Two side bays of a foam drone hold its radios, and each needs a cover. One design should serve left and right, 600 a year in all.

From the centre of the seat, with y aft:
- The foam is cut clear for the cover over 62.6 x 110.6 mm. It rises above the seat only along the inboard edge, by less than 1 mm; at the middle of the rear end it lies more than 5 mm below the seat. The cover's edges reach only 1 mm past the frame under them, too little for a finger to grip.
- A glued frame below, printed in PA12, takes four 2.2 mm tapping screws at x = ±25, y = ±49.
- In one bay a video transmitter, 24 x 36 mm, gives off up to 3 W. Its middle is 22 mm aft, and its top about 16 mm below the cover. It needs a stream of outside air in flight, and a way for that air to leave.

The drone flies forward at 70 km/h or more. It lands on grass, and the covers come off for service.

To serve both sides, the cover is symmetric about its long centreline. It is a 62 x 110 mm plate, 1.2 mm thick, with 0.3 mm of play all round and four 2.9 mm clearance holes. Cover and frame are both printed, and at the usual ±0.3 % each, the 110 mm diagonal between screws can differ by 0.66 mm. Holes of 2.4 mm would take up only 0.2 mm of that. Those of 2.9 mm take up 0.7 mm, and the 4.2 mm screw heads still cover them.

Air comes in by a sunken ramp ahead of the transmitter. It starts 5 mm wide, opens to 14 mm over a length of 22 mm, and ends 6 mm below the top face. Its open end faces aft, so the air runs on toward the transmitter. Three 3 mm holes above the transmitter let it out. Whether that holds the temperature on a hot day is to be tested.

Since the edges give a finger no hold, a tab 16 mm wide stands on the rear end and reaches 11 mm past it, for a finger to lift.

Ramp, tab and plate come out of the PA12 powder as one piece. A plain cut sheet would need the duct and the tab glued on.

The model, in FreeCAD:

```python
"""Side cover."""

import FreeCAD as App
import Part
from FreeCAD import Vector

SIDES = (1, -1)  # right, left
COVER_T = 1.2
WALL = 1.2
COVER_CLEAR = 2.9  # for 2.2 mm screws; takes up the scatter between the printed cover and its printed frame
SIDE_COVER = (62, 110)
SIDE_SCREWS = [(s * 25, t * 49) for s in SIDES for t in SIDES]


def both(half):
    """A symmetric outline from its right half."""
    return [*half, *((-x, y) for x, y in reversed(half))]


def prism(points, direction):
    """A closed outline, extruded."""
    return Part.Face(Part.makePolygon([*points, points[0]])).extrude(direction)


def ramp(width, y0, y1, depth, mouth):
    """A sunken air ramp from y0, where it is mouth wide, to y1, open at its deep end: what to add under a cover, and what to cut."""
    shapes = []
    for more in (WALL, 0):
        side = [(y0 - more, COVER_T), (y1, COVER_T), (y1, COVER_T - depth - more)]
        if more:
            side.append((y0 - more, COVER_T - more))
        wedge = prism([Vector(-width, y, z) for y, z in side], Vector(2 * width, 0, 0))
        plan = both([(mouth / 2 + more, y0 - more), (width / 2 + more, y1)])
        wedge = wedge.common(prism([Vector(x, y, COVER_T) for x, y in plan], Vector(0, 0, -depth - 3)))
        shapes.append(wedge)
    return shapes


rear = SIDE_COVER[1] / 2
cover = Part.makeBox(*SIDE_COVER, COVER_T, Vector(-SIDE_COVER[0] / 2, -SIDE_COVER[1] / 2, 0))
cover = cover.makeFillet(3, [e for e in cover.Edges if abs(e.CenterOfMass.z - COVER_T / 2) < 0.01])
cover = cover.makeChamfer(0.4, [e for e in cover.Edges if e.CenterOfMass.z > COVER_T - 0.01])

# finger tab
tab = [(rear - 12, COVER_T - 0.5), (rear + 8, COVER_T - 0.5), (rear + 11, 4), (rear + 10, 5), (rear + 5, 4), (rear - 11, 4)]
cover = cover.fuse(prism([Vector(-8, y, z) for y, z in tab], Vector(16, 0, 0))).removeSplitter()

duct, air = ramp(14, -31, -9, 6, 5)
cover = cover.fuse(duct).removeSplitter()
cover = cover.cut(air)

holes = [Part.makeCylinder(COVER_CLEAR / 2, COVER_T + 2, Vector(x, y, -1)) for x, y in SIDE_SCREWS]
for x, y in ((-11, 26), (0, 18), (11, 26)):  # air outlets
    holes.append(Part.makeCylinder(1.5, COVER_T + 2, Vector(x, y, -1)))
cover = cover.cut(holes).removeSplitter()

result = cover
Part.show(result)
```
